Design the piece that joins a robot's roll gear to its forearm. It is bolted to the gear first; the forearm follows.

Datum: roll axis X, starting at the gear's output face; Y is up. Sizes in mm.
- Gear: spigot 48 × 2.2, sixteen M3 threads on 62, the first at 11.25°; use as many as you need. A 3 mm locating hole lies at radius 31, on Z.
- Inside the spigot lies the rim of a cable tube, 30 across, which your part must trap 2.5 in front of the face. Five leads, 12 thick together, pass through.
- Forearm: flat face at X 67, M6 threads at Y ±30, Z ±35, and two 5 mm pins at Y 0, Z ±35.
- For zeroing, a 5 mm square-ended key lies on Y 54, above the axis.
- Load: 32 N m of bending, 74 N m of peak torque.
- Quantity: 120 a year.

Two bolt patterns face each other 67 mm apart, and both need room for a key. I mill the neck from 6061-T6, since every surface can be reached from outside or through the open end. It is tumbled and powder-coated, with both end faces, the recess, the pin holes, the keyway and the screws' seats masked.

The body is 86 mm round. A pocket of 70 × 43 mm runs in from the forearm's end and leaves a 10 mm floor on the gear. Eight of the sixteen M3 positions lie inside it, and those are the ones used. The floor's 26 mm bore passes the leads but covers the tube's 30 mm rim. A recess 2.5 mm deep takes the spigot.

The M6 screws must enter from behind the 7 mm flange. Two flats slope in from Z ±43 to ±27 and give screws and key their room. They leave 5.5 mm of wall beside the pocket.

A lug on top of the flange carries the keyway for zeroing. An end mill cuts it from above and leaves the floor's corners at 0.2 mm radius at most, so that they clear the key's chamfers and the key lies on Y 54. A 3 mm cutter working along X would leave about 1.6 mm there, and hold the key about 1 mm too high.

The part in CadQuery (millimetres):

```python
"""Neck. Here the gear's output face lies at X 95, and the forearm's face at X 162."""

import math
import cadquery as cq

LEAD_IN = 0.5
PRESS = 0.02
CLEAR = {3: 3.4, 6: 6.6}
GEAR_20 = dict(face=20, out_pcd=62, out_n=16, spigot=48)
SPIGOT_H = 2.5
ZERO_D = 5
DIAMOND_SHANK_D, DIAMOND_SHANK_L = 4, 4
DIAMOND_FLOOR = 0.2


def polar(r, angle):
    return r * math.cos(math.radians(angle)), r * math.sin(math.radians(angle))


def ring(pcd, n, start=0):
    return [polar(pcd / 2, start + 360 * k / n) for k in range(n)]


def both_sides(*points):
    return [(x, side * y) for x, y in points for side in (1, -1)]


J4_SEAT = 75
J4_ZERO_FLOOR = 54
NECK_START, NECK_END, NECK_D = J4_SEAT + GEAR_20["face"], 162, 86
NECK_FLAT = ((98, 43), (140, 27))  # where the flats begin and level off
NECK_FLANGE, NECK_FLANGE_T, NECK_FLOOR, NECK_POCKET, NECK_BORE = (84, 86), 7, 10, (70, 43), 26
NECK_BOLTS = both_sides((-30, 35), (30, 35))
NECK_DOWELS = both_sides((0, 35))
NECK_OUTPUT_BOLTS = [
    (y, z)
    for y, z in ring(GEAR_20["out_pcd"], GEAR_20["out_n"], 180 / GEAR_20["out_n"])
    if abs(z) < NECK_POCKET[1] / 2
]
LUG_TOP = 59
LUG_W = 14
NECK_LUG_L = 4


def at_x(x):
    """A workplane across the neck, with y and z as its axes."""
    return cq.Workplane("YZ", origin=(x, 0, 0))


flange = NECK_END - NECK_FLANGE_T
(x0, z0), (x1, z1) = NECK_FLAT
high, wide = (size / 2 for size in NECK_FLANGE)

neck = at_x(NECK_START).circle(NECK_D / 2).extrude(flange - NECK_START)
for side in (1, -1):
    flat = (
        cq.Workplane("XZ")
        .polyline([(x0, side * z0), (x1, side * z1), (flange, side * z1),
                   (flange, side * (z0 + 5)), (x0, side * (z0 + 5))])
        .close()
        .extrude(50, both=True)
    )
    neck = neck.cut(flat)

# the flange and its lug
lug_root = cq.selectors.BoxSelector(
    (flange - 1, high + 1, -LUG_W / 2 - 1), (NECK_END + 1, high + 3, LUG_W / 2 + 1)
)
plate = (
    at_x(flange)
    .polyline([(-high - 2, -wide), (high + 2, -wide), (high + 2, -LUG_W / 2), (LUG_TOP, -LUG_W / 2),
               (LUG_TOP, LUG_W / 2), (high + 2, LUG_W / 2), (high + 2, wide), (-high - 2, wide)])
    .close()
    .extrude(NECK_FLANGE_T)
    .edges(lug_root).fillet(7)
    .edges("|X and >Y").fillet(2)
    .edges("|X and (>Z or <Z)").fillet(9)
)
neck = neck.union(plate)
behind_lug = (
    at_x(flange)
    .center((high + 2 + LUG_TOP) / 2, 0)
    .rect(LUG_TOP - high - 2, 2 * wide)
    .extrude(NECK_FLANGE_T - NECK_LUG_L)
)
neck = neck.cut(behind_lug)

keyway = (
    at_x(flange)
    .center((J4_ZERO_FLOOR + LUG_TOP + ZERO_D) / 2, 0)
    .rect(LUG_TOP + ZERO_D - J4_ZERO_FLOOR, ZERO_D)
    .extrude(NECK_FLANGE_T)
    .edges("|X").fillet(0.2)  # at most, to clear the key's chamfers: milled from above
)
pocket = (
    at_x(NECK_START + NECK_FLOOR)
    .rect(*NECK_POCKET)
    .extrude(NECK_END - NECK_START - NECK_FLOOR)
    .edges("|X").fillet(7)
)
neck = neck.cut(keyway).cut(pocket)

# the recess for the output's spigot, with its lead-in
spigot_r = GEAR_20["spigot"] / 2
recess = (
    cq.Workplane("XY", origin=(NECK_START, 0, 0))
    .polyline([(0, 0), (0, spigot_r + LEAD_IN), (LEAD_IN, spigot_r), (SPIGOT_H, spigot_r), (SPIGOT_H, 0)])
    .close()
    .revolve(360, (0, 0, 0), (1, 0, 0))
)
neck = neck.cut(recess)

# the diamond pin's hole, the bore and the bolts on the output
neck = (
    neck.copyWorkplane(at_x(NECK_START))
    .pushPoints([(0, GEAR_20["out_pcd"] / 2)])
    .circle((DIAMOND_SHANK_D - PRESS) / 2)
    .cutBlind(DIAMOND_SHANK_L + DIAMOND_FLOOR)
    .copyWorkplane(at_x(NECK_START))
    .circle(NECK_BORE / 2)
    .cutBlind(NECK_FLOOR)
    .copyWorkplane(at_x(NECK_START))
    .pushPoints(NECK_OUTPUT_BOLTS)
    .circle(CLEAR[3] / 2)
    .cutBlind(NECK_FLOOR)
)

# the flange's bolts and dowels
neck = (
    neck.copyWorkplane(at_x(flange))
    .pushPoints(NECK_BOLTS)
    .circle(CLEAR[6] / 2)
    .cutBlind(NECK_FLANGE_T)
    .copyWorkplane(at_x(flange))
    .pushPoints(NECK_DOWELS)
    .circle(5 / 2)
    .cutBlind(NECK_FLANGE_T)
)

result = neck
```
